- Needed: 200 a year of one half of the round guard that closes a robot's body under a tool's deck.
- Datum: body axis, underside of the base plate, and the seam where the two halves meet.
- It lies on rims of 248 mm diameter: the base plate, from 0 to 16 mm up, and the top flange's skirt, from 588 to 624 mm. A spine, 106 mm wide, and a post, 44 mm wide, both of the same radius, back the two seams.
- These four have M3 threads 3.2 degrees inside each seam, at 8, 204, 400 and 596 mm, and one at 60 degrees from the spine's seam, 596 mm up.
- The flange's wider rim begins at 624 mm. The body is lowered through a 260 mm opening.
- Motors inside give off about 40 W, an estimate, which must escape as warm air.
- Belts and a carriage move inside: no opening over 4 mm.
- Clean surroundings: nothing may flake.

A guard that must breathe and keep fingers out can be one perforated sheet. This one is 1 mm stainless, cut flat as a blank of about 391 × 618 mm and then rolled to 124 mm inside radius. It is passivated, not painted, so there is no coating to flake from the edges of the holes.

The vents are 3.5 mm holes, under the 4 mm limit. Their rows are staggered, 6.75 mm along and 5.8 mm up, which leaves webs of about 3.2 mm in every direction. There are some 3,680 holes of 9.6 mm². The spine shuts about 120 of them, and the rest open about 34,000 mm² for the warm air. One patch is left plain.

The holes stop about 46 mm short of each straight edge, so the seam screws clamp unbroken sheet. At 618 mm high, the cover ends 6 mm below the flange's rim. Its outside diameter of 250 mm leaves 5 mm all round in the opening, enough for the button heads.

The model, in build123d:

```python
"""Front cover."""

import functools
import math
from build123d import *
from build123d.topology.shape_core import SkipClean

BODY_D, COVER_T, COVER_H, SEAM_GAP = 250, 1, 618, 0.1
CAGE_R = BODY_D / 2 - COVER_T
VENT_D, VENT_PITCH, VENT_RISE, VENT_Z, VENT_ROWS, VENT_COLUMNS = 3.5, 6.75, 5.8, 20, 93, 45
PATCH_ANGLES, PATCH_Z = (56, 93.5), (210, 428)
SEAM_SCREW_Z, SEAM_SCREW_ANGLE, RIM_SCREW_ANGLES = (8, 204, 400, 596), 3.2, (60,)
COVER_HOLES = [(a, z) for z in SEAM_SCREW_Z for a in (SEAM_SCREW_ANGLE, 180 - SEAM_SCREW_ANGLE)] + [(a, SEAM_SCREW_Z[-1]) for a in RIM_SCREW_ANGLES]
TO_X = Rot(0, 90, 0)
CLEAR = {2: 2.4, 2.5: 2.9, 3: 3.4, 4: 4.5, 5: 5.5, 8: 9}


def radial(at, r, z, angles):
    return [at * Rot(0, 0, a) * Pos(r, 0, z) * TO_X for a in angles]


CUT = Mode.SUBTRACT


def oblong(x, y, r=0, mode=Mode.ADD):
    with Locations((sum(x) / 2, sum(y) / 2)):
        size = abs(x[1] - x[0]), abs(y[1] - y[0])
        RectangleRounded(*size, r, mode=mode) if r else Rectangle(*size, mode=mode)


@functools.cache
def cover_band(height, vents=(), cuts=()):
    """A strip of a cover about z = 0, with vent holes at these angles and openings (angle, z, width, height, corner radius)."""
    with BuildPart() as p:
        with BuildSketch(Plane.XZ.rotated((0, 0, SEAM_GAP))):
            oblong((CAGE_R, BODY_D / 2), (-height / 2, height / 2))
        revolve(axis=Axis.Z, revolution_arc=180 - 2 * SEAM_GAP)
        if vents:
            with Locations(*radial(Pos(), CAGE_R, 0, vents)):
                Cylinder(VENT_D / 2, 4 * COVER_T, mode=CUT)
        for angle, z, wide, high, r in cuts:
            with BuildSketch(Plane(Rot(0, 0, angle) * Pos(CAGE_R - 10, 0, z) * Plane.YZ.location)):
                Circle(r) if wide == 2 * r else RectangleRounded(wide, high, r)
            extrude(amount=20, mode=CUT)
    return p.part


def vent_angles(row, plain_angles, plain_z):
    """One row of the staggered vent holes, which leave out the field plain_angles x plain_z."""
    step, count = math.degrees(2 * VENT_PITCH / BODY_D), VENT_COLUMNS - row % 2 if 0 <= row < VENT_ROWS else 0
    angles = [90 + (k - (count - 1) / 2) * step for k in range(count)]
    return [a for a in angles if not (plain_angles[0] < a < plain_angles[1] and plain_z[0] < VENT_Z + row * VENT_RISE < plain_z[1])]


plain_angles = PATCH_ANGLES
plain_z = PATCH_Z
window = ()

hole = CLEAR[3]
openings = [*((a, z, hole, hole, hole / 2) for a, z in COVER_HOLES), *window]
levels = [0, *(VENT_Z + (row - 0.5) * VENT_RISE for row in range(VENT_ROWS + 1)), COVER_H]
bands = []
for row, (low, high) in enumerate(zip(levels, levels[1:]), -1):
    mid = (low + high) / 2
    cuts = [(a, z - mid, w, h, r) for a, z, w, h, r in openings if low - h / 2 < z < high + h / 2]
    bands += (Pos(0, 0, mid) * cover_band(round(high - low, 6), tuple(vent_angles(row, plain_angles, plain_z)), tuple(cuts))).solids()
with BuildPart() as p, SkipClean():
    add(bands[0].fuse(*bands[1:], glue=True, tol=1e-5), clean=False)

result = p.part
```
